An arming key on a drone's flank plugs into a socket behind the foam wall, and something must hold that socket. From the socket's centre, its mating end measures 28 x 14 mm, and its flange has two M3 threads, 5 mm deep, 19 mm to either side along the fuselage. The wall has a flat inner seat around a window 48 mm long and 15 mm high, centred on the same point, through which key and screwdriver enter. The seat is 62 mm long, and reaches at least 12.4 mm below that point, where the wall ends at the belly's joint, and at least 20 mm above it. Users push the key in and pull it out with up to 60 N. One is needed per aircraft, so 600 a year, in a dry interior.

Foam can't hold screws, so a hard plate bonded behind the wall carries the socket. I cut it from 4 mm ABS sheet by laser, as the outline is flat and ABS takes epoxy.

At 60 x 24 mm it overlaps the window all round and leaves about 720 mm² for glue. Pushing the key in tries to peel the plate off, but 60 N over that area is only 0.08 MPa. Pulling the key out presses the plate against the wall.

The opening in the plate is 29 x 15 mm, which clears the connector by 0.5 mm a side. Two 3.4 mm holes, 38 mm apart, let M3 screws pass from outside into the socket's flange. With an M3 x 8 screw, 4 mm of thread engages behind the 4 mm plate, short of the flange's 5 mm.

CAD program (FreeCAD, mm):

```python
"""Key plate. Bonded inside the fuselage's wall; the arming socket is screwed to it."""

import FreeCAD as App
import Part
from FreeCAD import Vector

M3_CLEAR = 3.4
PLATE = 4
MAIN_PLUG = (28, 14, 22)
PLUG_SCREW_X = 19
KEY_PLATE = (60, 24)


def both(size):
    return -size, size


def rounded_plate(length, width, radius):
    """A plate centred on the origin in x and y, with rounded upright edges."""
    box = Part.makeBox(length, width, PLATE, Vector(-length / 2, -width / 2, 0))
    upright = [e for e in box.Edges if e.BoundBox.ZLength > PLATE / 2]
    return box.makeFillet(radius, upright)


plate = rounded_plate(*KEY_PLATE, 3)
plate = plate.cut(rounded_plate(MAIN_PLUG[0] + 1, MAIN_PLUG[1] + 1, 1))
for x in both(PLUG_SCREW_X):
    plate = plate.cut(Part.makeCylinder(M3_CLEAR / 2, PLATE, Vector(x, 0, 0)))

result = plate
Part.show(result)
```
